The steel can of a small brushed motor is too thin to return its magnets' flux. Design the part that carries the rest.

Measure z from the can's front face. The can is 27.7 mm outside with a 0.9 wall. Inside, two magnets span 120° each, centred at 90° and 270°, from z 4.2 to 24.2. A pole gives about 0.1 mWb, half returning each way round. Air windows 4 mm wide run from z 21.7 to 33.9 at 0° and 180°; keep at least 8 mm of their length uncovered. At 180° the can also has a hole 2.4 mm wide, from z 4.5 to 6.7, for keeping your part in place. Nothing may reach the can's bore.

The motor enters a 29.5 mm bore in its host and must survive a boxed 1 m drop. We need 2,000,000 a year.

The flux is densest at 0° and 180°, where 0.05 mWb crosses. The window leaves 17.5 mm of can there: 15.8 mm² and 3.2 T, which steel can't carry. A sleeve 0.7 mm thick and 20 long adds 14 mm² and brings it to 1.7 T. The outside becomes 29.1 mm, which leaves 0.2 a side in the host.

Galvanised strip, sheared and rolled, is the cheapest way to such a ring. It leaves a seam, 6° wide here. I put it at 270°, over the middle of a magnet, where the flux parts and none crosses.

A catch 2.2 mm wide is sheared from the front edge at 180° and tilted 18° into the can's hole. Its tip sinks about 0.65 mm into the 0.9 wall, so it locks the sleeve without reaching the bore. The price is less steel beside it, at about 1.9 T.

On the can, the sleeve's bore is the can's own 27.7 mm. Rolled to that size it has no grip, and can rattle within the catch's play. So I roll it 0.4 smaller, to 27.3 mm inside. That leaves about 1° of seam until the sleeve is sprung over the can, which bends the strip to about 70 MPa, a third of its yield. The catch is struck once the sleeve is in place.

The program builds both states: `rolled` is the ring to make, and `result` is the sleeve as it sits.

The model, in CadQuery:

```python
"""Flux sleeve, as it sits on the can. z = 0 is its front edge, 4.5 behind the can's front face."""

import math
import cadquery as cq

POLES = (90, 270)  # the middles of the magnets, and the brushes
GAPS = (0, 180)  # between the magnets: screws, windows and terminals
CAN_D = 27.7
SLEEVE_L = 20
SLEEVE_T = 0.7
SLEEVE_FREE = 5  # degrees that it is rolled further than it sits: 0.4 undersize, it grips the can at a third of its yield
SEAM_ARC = 6  # the seam lies over the middle of a magnet, where no flux crosses it
CATCH_W, CATCH_L, CATCH_TILT, CATCH_PLAY = 2.2, 2.2, 18, 0.1
CATCH_ANGLE = GAPS[1]
SEAM_ANGLE = POLES[1]


def arc_wall(bore, thickness, start, arc, length):
    return (
        cq.Workplane("XZ")
        .moveTo(bore / 2, 0)
        .rect(thickness, length, centered=False)
        .revolve(arc, (0, 0, 0), (0, 1, 0))
        .rotate((0, 0, 0), (0, 0, 1), start)
    )


def make_flux_sleeve(staked=True):
    """Unstaked, it is the ring as rolled, before it is sprung over the can and its catch is struck."""
    outside = CAN_D / 2 + SLEEVE_T
    if not staked:
        # The strip keeps its length along the middle of its thickness
        seam = SEAM_ARC - SLEEVE_FREE
        bore = (CAN_D + SLEEVE_T) * (360 - SEAM_ARC) / (360 - seam) - SLEEVE_T
        return arc_wall(bore, SLEEVE_T, SEAM_ANGLE + seam / 2, 360 - seam, SLEEVE_L)
    sleeve = arc_wall(CAN_D, SLEEVE_T, SEAM_ANGLE + SEAM_ARC / 2, 360 - SEAM_ARC, SLEEVE_L)
    # The catch, sheared from the front edge and pressed into the can
    window = (
        cq.Workplane("XY")
        .box(4 * SLEEVE_T, CATCH_W + CATCH_PLAY, 2 * CATCH_L)
        .translate((outside, 0, 0))
        .rotate((0, 0, 0), (0, 0, 1), CATCH_ANGLE)
    )
    arc = math.degrees(CATCH_W / outside)
    root = outside - CATCH_PLAY
    catch = (
        arc_wall(CAN_D, SLEEVE_T, -arc / 2, arc, CATCH_L)
        .rotate((root, 0, CATCH_L), (root, 1, CATCH_L), CATCH_TILT)
        .rotate((0, 0, 0), (0, 0, 1), CATCH_ANGLE)
    )
    return sleeve.cut(window).union(catch)


rolled = make_flux_sleeve(staked=False)  # the ring to make, 27.3 inside
result = make_flux_sleeve()
```
